This is the front half of the flared lower body of an indoor guide robot, 150 a year. Positions are from the robot's vertical axis and the floor. It starts above a scanner slot whose half-round ceiling has its top at 255 mm and a radius of 240 mm. It ends under the torso at a plane 655 mm high on the axis, sloping down 17 degrees to the front. The rear half meets it at the side-to-side plane through the axis. A ticket printer, with a 78 × 90 mm body behind a 90 × 102 mm panel, sits 154 mm ahead at 461 mm height, leaning back 22 degrees. Two rounded sensor cups, 102 × 34 mm and 64 × 33 mm, open forward and 24 degrees down; the middles of their back walls lie 169 and 207 mm ahead at 353 and 291 mm height. Two M4 frame tabs wait at 565 mm, 42 degrees forward of each side.

The body shrinks from 480 mm across at the slot to 218 mm at 560 mm height and then widens again, so a whole skirt would lock on its tool. A front half pulls straight off forward. I vacuum form it in ABS with a 3 mm wall.

The printer needs a flat face on a curved body, so a console of 126 × 130 mm grows out of the skirt in the same sheet. Its sides spread towards the body and keep 12 degrees or more of draft along the level pull, although the face leans back 22 degrees. A 6 mm radius blends it in.

The printer's window is routed at 78.4 × 90.4 mm, and the cups' windows leave 0.1 mm all round for glue. The two screw holes are 6.5 mm for M4, which takes up 1.25 mm each way between formed shell and welded frame. The side and top edges stand back 0.2 mm for even seams.

The model, in build123d:

```python
"""Skirt front."""

import functools
import math
from bisect import bisect
from build123d import *

WALL = 3
PRINT_WALL = 2
SEAM = 0.2
GLUE_GAP = 0.1
PAST, FAR = 6, 1000
SHELL_HOLE_D = 6.5
SLOT_TOP = 255
BODY_ROWS = [(200, 262, 262, 262, 2), (255, 240, 240, 240, 2), (290, 221, 221, 221, 2), (362, 178, 178, 178, 2), (432, 140, 140, 140, 2),
             (505, 117, 117, 117, 2), (560, 109, 109, 109, 2), (614, 109, 106, 113, 2), (666, 116, 104, 127, 2), (725, 128, 103, 145, 2),
             (770, 131, 102, 150, 2), (810, 126, 99, 141, 2), (855, 110, 93, 116, 2.1), (900, 87, 84, 74, 2.2), (950, 73, 80, 51, 2.3),
             (990, 84, 86, 54, 2.3), (1035, 107, 100, 66, 2.3), (1090, 130, 115, 78, 2.4), (1130, 141, 119, 81, 2.4), (1165, 146, 117, 77, 2.4),
             (1189, 138, 106, 68, 2.4), (1206, 114, 85, 56, 2.3), (1217, 74, 55, 43, 2.1), (1222, 24, 22, 22, 2)]
HIP_SEAM_Z, HIP_SEAM_TILT = 655, 17
CONSOLE_Y, CONSOLE_Z, CONSOLE_TILT, CONSOLE_W, CONSOLE_H, CONSOLE_R, CONSOLE_DEPTH = -154, 461, 22, 126, 130, 9, 85
CONSOLE_FLARES, CONSOLE_BLEND = (15, 34, -8), 6  # sides, top, bottom
PRINTER_BODY = (78, 90, 50)
POCKET_DROOP = 24
CAMERA_POCKET, SONAR_POCKET = (-169, 353, 98, 30), (-207, 291, 60, 29)  # y of the back wall, height of its middle, width, height
SKIRT_FORMER = (565, (-138, -42, 42, 138))
BASE = (Align.CENTER, Align.CENTER, Align.MIN)
CUT = Mode.SUBTRACT


def sin(angle):
    return math.sin(math.radians(angle))


def cos(angle):
    return math.cos(math.radians(angle))


def tan(angle):
    return math.tan(math.radians(angle))


def under(z):
    return Plane((0, 0, z), x_dir=(1, 0, 0), z_dir=(0, 0, -1))


def facing(point, normal):
    """A plane with its x level and its y upward."""
    return Plane(point, x_dir=Vector(0, 0, 1).cross(Vector(normal)), z_dir=normal)


def smoothed(rows, step):
    """Rows at even steps, on curves that pass through the given ones and never overshoot them."""
    spans = [math.hypot(b[0] - a[0], max(abs(v - u) for u, v in zip(a[1:4], b[1:4]))) for a, b in zip(rows, rows[1:])]
    rates = [[(v - u) / h for u, v in zip(a, b)] for a, b, h in zip(rows, rows[1:], spans)]
    slopes = [rates[0], *([2 * p * q / (p + q) if p * q > 0 else 0 for p, q in zip(a, b)] for a, b in zip(rates, rates[1:])), rates[-1]]
    out, count = [], round(sum(spans) / step)
    for i in range(count + 1):
        s, k = i * sum(spans) / count, 0
        while k < len(spans) - 1 and s > spans[k]:
            s, k = s - spans[k], k + 1
        t, h = s / spans[k], spans[k]
        out.append([(1 + 2 * t) * (1 - t) ** 2 * a + t * (1 - t) ** 2 * h * p + t * t * (3 - 2 * t) * b + t * t * (t - 1) * h * q
                    for a, b, p, q in zip(rows[k], rows[k + 1], slopes[k], slopes[k + 1])])
    return out


def spot(row, turn):
    """The point of a section at that turn: 0 is +x, -90 the front, 90 the back."""
    z, half, front, back, n = row
    r = (abs(cos(turn)) ** n + abs(sin(turn)) ** n) ** (-1 / n)
    return Vector(half * r * cos(turn), (back if sin(turn) > 0 else front) * r * sin(turn), z)


def outward(rows, k, turn):
    rise = spot(rows[min(k + 1, len(rows) - 1)], turn) - spot(rows[max(k - 1, 0)], turn)
    return (spot(rows[k], turn + 0.1) - spot(rows[k], turn - 0.1)).cross(rise).normalized()


def arch(points, side):
    pace = [(points[1] - points[0]).length, -(points[-2] - points[-1]).length]
    return Edge.make_spline(points, [Vector(0, side * p, 0) for p in pace], parameters=list(range(len(points))), scale=False)


def half_section(points, side, past):
    """An arch through the points, from +x to -x, with drafted feet that reach past the parting."""
    a, b = points[0], points[-1]
    feet = [b, b + Vector(-past * tan(3), -side * past), a + Vector(past * tan(3), -side * past), a]
    return Wire([arch(points, side), *(Edge.make_line(p, q) for p, q in zip(feet, feet[1:]))])


def half_body(rows, side, wall, low, high, step):
    """One side of a smooth body along z, between two heights; with a wall, the room inside it."""
    fine = [r for r in smoothed(rows, step / 4) if low <= r[0] <= high]
    turns = [side * 180 * j / 16 for j in range(17)]
    ribs = [[spot(r, turn) - outward(fine, k, turn) * wall if wall else spot(r, turn) for k, r in enumerate(fine)] for turn in turns]
    heights, sections, count = [[p.Z for p in rib] for rib in ribs], [], len(fine) // 4
    for i in range(count + 1):
        k = i * (len(fine) - 1) / count
        level, points = heights[4][int(k)] + (k % 1) * (heights[4][math.ceil(k)] - heights[4][int(k)]), []
        for rib, zs in zip(ribs, heights):
            m = min(max(bisect(zs, level), 1), len(zs) - 1)
            points.append(rib[m - 1] + (rib[m] - rib[m - 1]) * ((level - zs[m - 1]) / (zs[m] - zs[m - 1])))
        sections.append(half_section(points, side, PAST if wall else PAST / 2))
    return Solid.make_loft(sections)


@functools.cache
def skirt_body(side, wall=0):
    return half_body(BODY_ROWS, side, wall, BODY_ROWS[0][0], HIP_SEAM_Z + 65, 18)


@functools.cache
def on_body(z, turn):
    """The plane that touches the skirt or torso there."""
    fine = smoothed(BODY_ROWS, 1)
    k = bisect([r[0] for r in fine], z)
    a, b = spot(fine[k - 1], turn), spot(fine[k], turn)
    return facing(a + (b - a) * ((z - a.Z) / (b.Z - a.Z)), outward(fine, k, turn))


HIP_SEAM = Plane((0, 0, HIP_SEAM_Z), x_dir=(1, 0, 0), z_dir=(0, -sin(HIP_SEAM_TILT), cos(HIP_SEAM_TILT)))
CONSOLE = facing((0, CONSOLE_Y, CONSOLE_Z), (0, -cos(CONSOLE_TILT), sin(CONSOLE_TILT)))


def shell_screws(side, *formers):
    return [on_body(z, turn) for z, turns in formers for turn in turns if turn * side > 0]


def trim(plane):
    """Takes away all that lies above the plane."""
    with Locations(plane):
        Box(FAR * 4, FAR * 4, FAR * 2, align=BASE, mode=CUT)


def keep_side(side, gap):
    trim(Plane((0, side * gap, 0), z_dir=(0, -side, 0)))


def pierce(seats, d, depth=8):
    """Round holes through a shell, square to its surface."""
    with Locations(*seats):
        Cylinder(d / 2, 2 * depth, mode=CUT)


@functools.cache
def console_body(wall=0):
    sides, top, bottom = CONSOLE_FLARES
    with BuildPart() as part:
        for depth in (wall, CONSOLE_DEPTH):
            w, up, down = (size / 2 + depth * tan(a) - wall / cos(a) for size, a in ((CONSOLE_W, sides), (CONSOLE_H, top), (CONSOLE_H, bottom)))
            with BuildSketch(CONSOLE.offset(-depth)):
                with Locations((0, (up - down) / 2)):
                    Rectangle(2 * w, up + down)
        loft(ruled=True)
        fillet([e for e in part.edges() if CONSOLE.to_local_coords(e.center()).Z > 1 - CONSOLE_DEPTH], CONSOLE_R - wall)
    return part.part


@functools.cache
def skirt_with_console(wall=0):
    bodies = skirt_body(-1, wall), console_body(wall)
    with BuildPart() as part:
        add(bodies)
        fillet(new_edges(*bodies, combined=part.part), CONSOLE_BLEND + wall)
    return part.part


def pocket_mouth(pocket):
    """The plane from which a sensor pocket opens forward and down."""
    return facing((0, *pocket[:2]), (0, -cos(POCKET_DROOP), -sin(POCKET_DROOP)))


def stadium(width, height, more=0):
    with BuildSketch() as outline:
        SlotOverall(width + 2 * more, height + 2 * more)
    return outline.sketch


def pocket_window(pocket):
    return stadium(*pocket[2:], PRINT_WALL + GLUE_GAP)


def printer_window():
    with BuildSketch() as outline:
        RectangleRounded(PRINTER_BODY[0] + 0.4, PRINTER_BODY[1] + 0.4, 4)
    return outline.sketch


# The skirt is two halves, parted at its sides, since its flare and console would lock on a single tool
with BuildPart() as part:
    add(skirt_with_console())
    add(skirt_with_console(WALL), mode=CUT)
    keep_side(-1, SEAM)
    trim(under(SLOT_TOP + GLUE_GAP))
    trim(HIP_SEAM.offset(-SEAM))
    extrude(CONSOLE * printer_window(), 2 * WALL, both=True, mode=CUT)
    for pocket in (CAMERA_POCKET, SONAR_POCKET):
        extrude(pocket_mouth(pocket) * pocket_window(pocket), 50, both=True, mode=CUT)
    pierce(shell_screws(-1, SKIRT_FORMER), SHELL_HOLE_D)

result = part.part
```
